Five joints of a robot arm each need a pair of marks, one on either side of the joint, which line up when the joint stands at zero. The surfaces that carry them are painted or blackened, and the true zero is only known once the finished arm stands in a setting fixture.
- Each mark sits in a drilled seat, 8 mm in diameter and 3 mm deep, with a drill point below. Nine of the ten seats lie in round surfaces, 54 to 168 mm in radius, and one in a flat.
- Its direction must be adjustable to any angle in the fixture, then stay for good.
- It must not stand proud by more than a few tenths, since hoses brush past.
- It must stay readable under factory dust, oil and wiping.
- Ten an arm, 15,000 a year.

A round disc can be turned to any angle in a round seat, so one part serves all ten places. At 7.9 mm it leaves 0.05 mm all round for adhesive, which fixes it once its line meets its partner's. Its 3 mm thickness fills the seat and brings the middle of the face level with the surface. On the tightest round, 54 mm in radius, the flat disc's edge stands 0.14 mm proud, within the few tenths allowed.

The disc is laser-cut from 5052 aluminium sheet. A line 0.2 mm wide and 0.3 mm deep is engraved across the face. It is 6.9 mm long, nearly the full diameter, because a longer line is easier to sight against the other one. Being cut into the metal, it survives wiping. The disc is left bare, as 5052 doesn't rust.

CAD program (CadQuery, mm):

```python
"""Witness mark."""

import cadquery as cq

WITNESS_D = 7.9
WITNESS_THICK = 3

result = (
    cq.Workplane("XY")
    .circle(WITNESS_D / 2)
    .extrude(WITNESS_THICK)
    .faces(">Z")
    .workplane()
    .rect(WITNESS_D - 1, 0.2)
    .cutBlind(-0.3)
)
```
